A stopper for the filler of a small water tank, pulled and pushed back by hand at each refill. Count on 100,000 a year.

Measure from the top of the filler neck. The bore is 8 mm in diameter and at least 5 deep, with a 45° lead-in of about 0.35 at its edge; the neck is 10.9 across outside. A lid closes 3 mm above the neck. The tank has no other opening for air, and a wick slowly draws the water out, so the stopper must let air in. Clean water only, at room temperature; the robot carrying it bumps into furniture.

Silicone seals a moulded bore without close tolerances and stands water for years, so the plug is one pressed piece.

Its skirt is 8.4 mm across, 0.4 mm more than the bore, and reaches 3.8 mm in. It is hollow with a wall of about 1.5 mm, so it gives way by hand instead of needing a hard push. The lower end tapers to find the hole.

The head is 11.2 mm across and stops on the neck. With its grip, a bar 8 mm long, it stands 2.6 mm high, which leaves 0.4 mm under the lid.

A 1.3 mm hole beside the grip lets air in as the wick draws water. Without it, a vacuum would build up and starve the wick. The hole ends inside the hollow skirt, clear of the sealing face.

CAD program (OpenSCAD, mm):

```openscad
// Fill plug.

$fn = 96;

FILL_D = 8;
eps = 0.01;

r = FILL_D / 2 + 0.2;

function lean(height, angle) = abs(height) * tan(angle);

// A rib with round ends that has this size at z0 and narrows towards z1 by the draft.
// Its foot reaches eps below z0.
module rib(length, width, z0, z1, angle) {
    hull()
        for (x = [-1, 1] * (length - width) / 2)
            translate([x, 0, z0 - eps])
                cylinder(h = z1 - z0 + eps,
                         r1 = width / 2 + lean(eps, angle),
                         r2 = width / 2 - lean(z1 - z0, angle));
}

difference() {
    union() {
        rotate_extrude()
            polygon([
                [r - 1.5, -3.8], [r - 0.6, -3.8], [r, -2.8], [r, 0],
                [r + 1.4, 0], [r + 1.4, 1.2], [0, 1.2], [0, 0], [r - 1.6, 0]
            ]);
        rib(8, 1.4, 1.2, 2.6, 3);  // grip
    }
    // the tank's only vent, from the hollow skirt to the room under the lid
    translate([0, 1.7, -eps])
        cylinder(h = 1.2 + 2 * eps, d = 1.3);
}
```
